Job: close the top of a towing vehicle's tail over its two rear casters, round the pad that carries the hitch. It bears no working load, but people will put a foot on it.

All sizes in mm; z from the floor, y aft from a line 60 behind the drive axle, x from the centre line.

It can rest on the side walls' top edges (x = 257 to 260, z = 124, flat from y = 228 to 326; ahead of that the walls rise past you, and behind it their corners are rounded off) and on the rear wall's flange (z = 124, flat from y = 305 to 322, then bent down to the wall's back at y = 330), which has M4 threads at x = ±175 and ±235, y = 313. The hitch pad fills x = ±125, y = 205 to 305, with a tongue 40 wide on to y = 313; its top is at z = 128, and the hitch's foot passes over you at that height. The casters' pads rise to just over z = 122 below. The rear cover comes down to y = 202, z = 130. The side walls end at y = 338.

Indoor use, 120 a year.

There are only 4 mm between the ledges at z = 124 and the hitch's foot at 128. A 3 mm sheet of S235 fits, with 1 mm to spare above it and nearly 2 mm over the casters' pads at full travel.

The sheet is a U round the hitch pad, open to the front, with 4 mm of gap at each side and 2 mm behind the tongue. Its front edge at y = 200 lies just under the foot of the rear cover. Behind the pad only a narrow strip joins the two halves, so the rear edge is bent down by 18 mm in all. That stiffens the strip and hides the rear wall's top, and it ends 2 mm inside the side walls.

From y = 230 to 324 the sheet widens to x = ±260 and lies on the side walls; elsewhere it fits between them with 0.5 mm of play. Four 4.5 mm holes take the M4 screws. It is laser cut, brushed to a 0.3 mm edge break and powder coated.

The part in CadQuery (millimetres):

```python
"""Rear deck. Covers the rear casters; it lies on skirt and rear wall, round the hitch pad."""

from math import cos, radians, sin
import cadquery as cq

SIDES = (1, -1)  # left, right
HALF_W = 260
CLEAR = {3: 3.4, 4: 4.5, 5: 5.5, 6: 6.6, 8: 9, 10: 11}  # ISO 273 clearance holes
EDGE_BREAK = 0.3  # cut edges that a hand meets are brushed to this, where the piece is too large or too thin to tumble
SKIRT_T = 3
SKIRT_REAR = 338
REAR_DECK_T = 3
REAR_DECK_FRONT = 200
LEDGE_Z = 124
DECK_SCREWS = [(side * x, 313) for side in SIDES for x in (175, 235)]
HITCH_PAD, HITCH_PAD_Y, PAD_TONGUE = (250, 100), 255, (40, 8)


def polar(r, angle):
    return r * cos(radians(angle)), r * sin(radians(angle))


def mirrored(half):
    """All corners of an outline that is symmetric about its v axis, from those on the right."""
    return half + [(-c[0], *c[1:]) for c in reversed(half)]


def flange(a, b, y, z, t, r, leg):
    """A flange from x = a to b that leaves the sheet's outer face at y, z aft and bends down."""
    outer, inner = polar(r + t, 45), polar(r, 45)
    bend_z = z - r - t
    return (
        cq.Workplane("YZ", origin=(a, 0, 0))
        .moveTo(y, z)
        .threePointArc((y + outer[0], bend_z + outer[1]), (y + r + t, bend_z))
        .lineTo(y + r + t, bend_z - leg)
        .lineTo(y + r, bend_z - leg)
        .lineTo(y + r, bend_z)
        .threePointArc((y + inner[0], bend_z + inner[1]), (y, z - t))
        .close()
        .extrude(b - a)
    )


half, edge, top = HALF_W - SKIRT_T - 0.5, SKIRT_REAR - 2 - 2 * REAR_DECK_T, LEDGE_Z + REAR_DECK_T
ledge = [(half, REAR_DECK_FRONT + 30), (HALF_W, REAR_DECK_FRONT + 30), (HALF_W, edge - 6), (half, edge - 6)]
x, y = HITCH_PAD[0] / 2 + 4, HITCH_PAD_Y + HITCH_PAD[1] / 2 + PAD_TONGUE[1] + 2


def is_cut_edge(e):
    """True for the edges along both faces of the sheet, not for those across it or the ends of the bend."""
    across = abs(e.Length() - REAR_DECK_T) < 1e-3
    bend_end = abs(e.Length() - 2 * half) < 1e-3 and e.Center().z > top - 2 * REAR_DECK_T - 1
    return not across and not bend_end


deck = (
    cq.Workplane("XY", origin=(0, 0, LEDGE_Z))
    .polyline(mirrored([(x, y), (x, REAR_DECK_FRONT), (half, REAR_DECK_FRONT), *ledge, (half, edge)]))
    .close()
    .extrude(REAR_DECK_T)
)
# corners at the hitch pad, the front and the ledges
deck = deck.edges("|Z").filter(lambda e: abs(e.Center().y - y) < 1e-3).fillet(6)
deck = deck.edges("|Z").edges("<Y").fillet(3)
deck = deck.edges("|Z").edges("<X or >X").fillet(2)

deck = deck.union(flange(-half, half, edge, top, REAR_DECK_T, REAR_DECK_T, 12))
deck = deck.edges().filter(is_cut_edge).chamfer(EDGE_BREAK)

screw_holes = (
    cq.Workplane("XY", origin=(0, 0, LEDGE_Z))
    .pushPoints(DECK_SCREWS)
    .circle(CLEAR[4] / 2)
    .extrude(REAR_DECK_T)
)
result = deck.cut(screw_holes)
```
